Each servo motor needs two of these, 6,000 a year: the piece between the end of the stator stack and the coils. One design must fit both ends.

Measured from the stack's end face: the laminations are 54 mm outside with a 30 mm bore, and have twelve teeth 4 mm wide between slots that reach out to 48 mm. Each tooth gets 50 turns of 0.5 mm wire, wound in place under tension, which need 3 mm of height. The 220 V winding needs 2.5 mm of creepage to the steel. Inside the slots, liners and wedges of 0.25 mm sheet insulate the wire; they stand 2.5 mm beyond the stack at each end and must pass through this piece. At one end a connection board, a ring 52 mm outside and 32 mm inside, must rest 6 mm from the stack, clear of the wire. The frame is 52.5 mm inside at the tighter end. The rotor turns at 29.3 mm diameter. Expect a hot winding and dipping varnish.

Creepage sets the base: a plate 2.5 mm thick covers teeth and yoke, with the slots left open. Its 30.4 mm bore stays just behind the stator's own.

Wire under tension slides toward the bore, so each tooth has a lip, 4.4 mm wide, that rises to 5.5 mm. An outer rim, 1.6 mm thick at its foot, rises to 6 mm. It keeps the turns off the frame and carries the connection board 0.5 mm above the wire.

The material is PA6-GF30 in a flame-retardant grade, which stands up to winding tension and heat. Moulding suits a shape with twelve identical lips, and the rim and lips lean by 1° for release. The rim is 52 mm outside, only 0.25 mm from the frame at the tighter end. A gate mark could touch there, so the rim has a flat 0.5 mm deep for the gate.

The part in build123d (millimetres):

```python
"""End insulator."""

from math import cos, radians, sin, tan
from build123d import *

PLASTIC_DRAFT = 1
STATOR_D = 54
SLOTS = 12
STATOR_BORE = 30
YOKE_D = 48
TOOTH_W = 4
TOOTH = [(13, 2.45), (15.6, 3.15), (16.8, TOOTH_W / 2), (25, TOOTH_W / 2)]
CREEPAGE = 2.5  # the base's thickness; slot liners and wedges stand as far beyond each end of the stack
INSULATOR_H = 6
INSULATOR_D = 52
INSULATOR_BORE = 30.4
GATE_FLAT_X = INSULATOR_D / 2 - 0.5  # a flat on the insulator's rim keeps the gate's vestige off the frame
END_TURN = CREEPAGE + 3


def polar(r, angle):
    return r * cos(radians(angle)), r * sin(radians(angle))


def half_section(outside, inside=None):
    inside = inside or [(0, outside[0][1]), (0, outside[-1][1])]
    with BuildSketch(Plane.XZ) as half:
        Polygon(*outside, *inside[::-1], align=None)
    return half.sketch


def slot_outline(angle=0):
    """The room between the tooth at that angle and the next, open into the bore."""
    step = 360 / SLOTS
    with BuildSketch() as slot:
        Polygon((0, 0), polar(STATOR_D, angle), polar(STATOR_D, angle + step), align=None)
        Circle(YOKE_D / 2, mode=Mode.INTERSECT)
        Circle(STATOR_BORE / 2 - 1, mode=Mode.SUBTRACT)
        with Locations(Rot(0, 0, angle), Rot(0, 0, angle + step)):
            Polygon(*[(x, -y) for x, y in TOOTH], *TOOTH[::-1], align=None, mode=Mode.SUBTRACT)
        fillet(slot.vertices().sort_by_distance((0, 0))[-2:], 0.6)
    return slot.sketch


lean = INSULATOR_H * tan(radians(PLASTIC_DRAFT))
with BuildPart() as insulator:
    revolve(half_section([(INSULATOR_D / 2, 0), (INSULATOR_D / 2 - lean, INSULATOR_H)], [(24.4, 0), (24.4 + lean, INSULATOR_H)]), Axis.Z)
    with BuildSketch():  # it covers teeth and yoke
        Circle(INSULATOR_D / 2 - 1)
        with PolarLocations(0, SLOTS):
            add(slot_outline(), mode=Mode.SUBTRACT)
        Circle(INSULATOR_BORE / 2, mode=Mode.SUBTRACT)
    extrude(amount=CREEPAGE)
    with BuildSketch(Plane.XY.offset(CREEPAGE)):  # lips keep the turns out of the bore
        with PolarLocations(15.9, SLOTS):
            Rectangle(1.2, 4.4)
    extrude(amount=END_TURN - CREEPAGE, taper=PLASTIC_DRAFT)
    split(bisect_by=Plane((GATE_FLAT_X, 0, 0), z_dir=(INSULATOR_H, 0, lean)), keep=Keep.BOTTOM)

result = insulator.part
```
